This gear carries a toy reducer's drive from inside the body out through its side wall. The datum is the floor of a recess round its pin, 3.5 mm across and 0.8 deep; distances run outward.

1. Fixed pin, 1.5 mm across, with its head at 8.7 mm. Float 0.2 mm each way.
2. Driver: 12 teeth, module 0.3, shift +0.3, at 8.1 mm centres, from 2.4 to 4.2 mm. Reduce 3.5 times.
3. The driver also carries a wheel of 6.24 mm tip radius, from 1.3 to 2.4 mm.
4. Driven wheel: 28 teeth, module 0.5, shift -0.4, at 9.0 mm centres, from 6.7 to 8.2 mm. Reduce 3.5 times again.
5. The wall, from 5.2 to 6.1 mm, has an opening of 3.0 mm radius.
6. Overhead there is 7.8 mm from the pin's centre.
7. 540 rpm; 5.1 mN m at worst. Pressure angle 20 degrees.
8. 200,000 a year, running dry.

The ratios give a 42-tooth wheel of module 0.3 and an 8-tooth pinion of module 0.5. The pinion takes the larger force, 5.1 / 2 = 2.6 N, and so has the coarser teeth. Both are one acetal moulding, bored 1.56 mm to run on the steel pin.

The hub has to pass the rim of the driver's own wheel, which comes within 8.1 - 6.24 = 1.86 mm of the pin's centre. At 3.0 mm across it clears by 0.36. It is 2.7 mm long to bring the wheel level with its driver, and its end lies in the recess, which holds the gear roughly in line until the pin goes in.

The pinion is 4.5 mm long, enough to reach through the wall and across the driven wheel. At 5.3 mm across it clears the opening by 0.35 mm all round. A profile shift of +0.4 reduces the undercut of so few teeth.

The model, in CadQuery:

```python
"""Second gear. Z = 0 is the hub's inner end, 0.2 mm out from the recess's floor in the middle of the float; Z points outward."""

import cadquery as cq
from math import acos, cos, degrees, pi, radians, sin, tan

LEAD_IN = 0.3
PIN = (1.5, 1.2)
PIN_PLAY = 0.06
PRESSURE_ANGLE = 20
BACKLASH = 0.15  # of a pair, in modules
SECOND_WHEEL = (0.3, 42, -0.3, 1.2, 1.25)
COARSE_PINION = (0.5, 8, 0.4, 0.9, 1.25)
FINE_FACE = 1.1
SECOND_PINION_L = 4.5
SECOND_HUB = (3.0, 2.7)
LOOSE_BORE = PIN[0] + PIN_PLAY
BORE_MOUTH, TOOTH_CHAMFER = 0.2, 0.25
GATE_WELL_W = 1.0
GATE_WELL_DEPTH = 0.3


def polar(r, angle):
    return r * cos(radians(angle)), r * sin(radians(angle))


def root_r(gear):
    module, teeth, shift, _, dedendum = gear
    return module * (teeth / 2 + shift - dedendum)


def tip_r(gear):
    module, teeth, shift, addendum, _ = gear
    return module * (teeth / 2 + shift + addendum)


def teeth_sketch(gear):
    """Involute teeth, the first on +X."""
    module, teeth, shift, *_ = gear
    alpha = radians(PRESSURE_ANGLE)
    base, root, tip = module * teeth / 2 * cos(alpha), root_r(gear), tip_r(gear)
    half = (pi / 2 + 2 * shift * tan(alpha) - BACKLASH / 2) / teeth + tan(alpha) - alpha
    blend = root + module / 4  # where the rounded root ends
    start = max(base, blend)
    radii = [start + (tip - start) * (k / 4) ** 1.5 for k in range(5)]
    flank = [(r, degrees(half - tan(acos(base / r)) + acos(base / r))) for r in radii]
    foot, step = flank[0][1], 360 / teeth
    sketch = cq.Workplane("XY").moveTo(*polar(start, -foot))
    for k in range(teeth):
        mid = k * step
        sketch = (
            sketch.spline([polar(r, mid - angle) for r, angle in flank[1:]], includeCurrent=True)
            .threePointArc(polar(tip, mid), polar(tip, mid + flank[-1][1]))
            .spline([polar(r, mid + angle) for r, angle in flank[-2::-1]], includeCurrent=True)
        )
        if blend < base:
            sketch = sketch.lineTo(*polar(blend, mid + foot))
        sketch = sketch.threePointArc(polar(root, mid + step / 2), polar(blend, mid + step - foot))
        if blend < base:
            sketch = sketch.lineTo(*polar(base, mid + step - foot))
    return sketch.close()


def hub_gate_well(hub):
    """A notch with ramps across one side of a thrust hub."""
    top = GATE_WELL_W / 2
    bottom = top + GATE_WELL_DEPTH
    return (
        cq.Workplane("YZ")
        .polyline([(-bottom, 0), (bottom, 0), (top, GATE_WELL_DEPTH), (-top, GATE_WELL_DEPTH)])
        .close()
        .extrude(hub[0])
    )


def chamfered_teeth(gear, length):
    """Teeth whose far end has a lead-in for a mate that slides into mesh."""
    end_r = tip_r(gear) - TOOTH_CHAMFER
    cone = cq.Workplane(obj=cq.Solid.makeCone(end_r + length, end_r, length))
    return teeth_sketch(gear).extrude(length).intersect(cone)


def gear_bore(d, length):
    """With a lead-in at each end."""
    return (
        cq.Workplane("XZ")
        .polyline([(0, 0), (d / 2 + BORE_MOUTH, 0), (d / 2, LEAD_IN), (d / 2, length - LEAD_IN), (d / 2 + BORE_MOUTH, length), (0, length)])
        .close()
        .revolve(360, (0, 0, 0), (0, 1, 0))
    )


bore = LOOSE_BORE
hub = SECOND_HUB
wheel = SECOND_WHEEL
face = FINE_FACE
pinion = COARSE_PINION
pinion_l = SECOND_PINION_L

result = (
    cq.Workplane("XY")
    .circle(hub[0] / 2)
    .extrude(hub[1])
    .union(teeth_sketch(wheel).extrude(face).translate((0, 0, hub[1])))
    .union(chamfered_teeth(pinion, pinion_l).translate((0, 0, hub[1] + face)))
    .cut(gear_bore(bore, hub[1] + face + pinion_l))
    .cut(hub_gate_well(hub))
)
```
